In a 24 V solenoid this part is pulled 26 mm forward in about 40 ms and drives a 4 mm push rod that runs right through it. It moves out of an iron tube of 12.5 mm bore, between two soft pads 56 mm apart, which end its travel both ways. A return spring, 6 mm outside and 9.6 mm long when solid, pushes it back from the front pole, whose face lies 1 mm beyond the front pad. The rod has a 1.5 mm cross hole, 6.5 mm ahead of this part's rear end. The pull is 8 N at rest and up to 30 N at the end. Each breaker has two, so 4,000 a year.

Pads 56 mm apart and a 26 mm stroke leave 30 mm for the length. The diameter is 12 mm: a gap of 0.25 mm all round lets the plunger fly freely on its rod, and is small enough for the flux to cross.

It must be magnetically soft, light and quick to machine, so it is turned from 11SMnPb30 and zinc plated; it weighs about 21 g. The 4 mm bore for the rod is reamed in the same holding, which keeps it true to the outside.

At the end of the stroke only 1 mm is left in front of the plunger, far less than the solid spring. A pocket 6.5 mm wide and 13 mm deep takes the spring in and leaves it 14 mm, 4.4 more than it needs. A 1.5 mm cross hole matches the rod's, so that one pin carries the force.

The model, in OpenSCAD:

```openscad
// Plunger, at rest. z runs rearward from the front face of the solenoid's front wall: the plunger's front end is at z = 31.5, its rear end at 61.5.

$fn = 96;

SOLENOID_STROKE = 26;
POLE_FACE = 4.5;
PLUNGER_L = 30;
PLUNGER_D = 12;
PAD_BORE = 6.5;
PAD_T = 1;  // a pad at each end of the stroke takes the blow, and keeps the plunger from clinging to the iron
PLUNGER_FRONT = POLE_FACE + PAD_T + SOLENOID_STROKE;
PLUNGER_PIN = 55;
ROD_D = 4;
PIN_D = 1.5;
PLUNGER_SPRING_FITTED_LENGTH = 40;
EDGE = 0.5;
eps = 0.01;

// Turned piece from z0 to z1, both ends chamfered.
module turned(d, z0, z1, edge = EDGE) {
    rotate_extrude()
        polygon([
            [0, z0],
            [d / 2 - edge, z0],
            [d / 2, z0 + edge],
            [d / 2, z1 - edge],
            [d / 2 - edge, z1],
            [0, z1]
        ]);
}

module rounds(d, z0, z1) {
    translate([0, 0, z0])
        cylinder(d = d, h = z1 - z0);
}

module plunger() {
    difference() {
        turned(PLUNGER_D, PLUNGER_FRONT, PLUNGER_FRONT + PLUNGER_L);
        rounds(ROD_D, PLUNGER_FRONT - eps, PLUNGER_FRONT + PLUNGER_L + eps);
        rounds(PAD_BORE, PLUNGER_FRONT - eps, POLE_FACE + PLUNGER_SPRING_FITTED_LENGTH);  // room for the spring
        translate([0, 0, PLUNGER_PIN])
            rotate([90, 0, 0])
                cylinder(d = PIN_D, h = PLUNGER_D + 2 * eps, center = true);
    }
}

plunger();
```
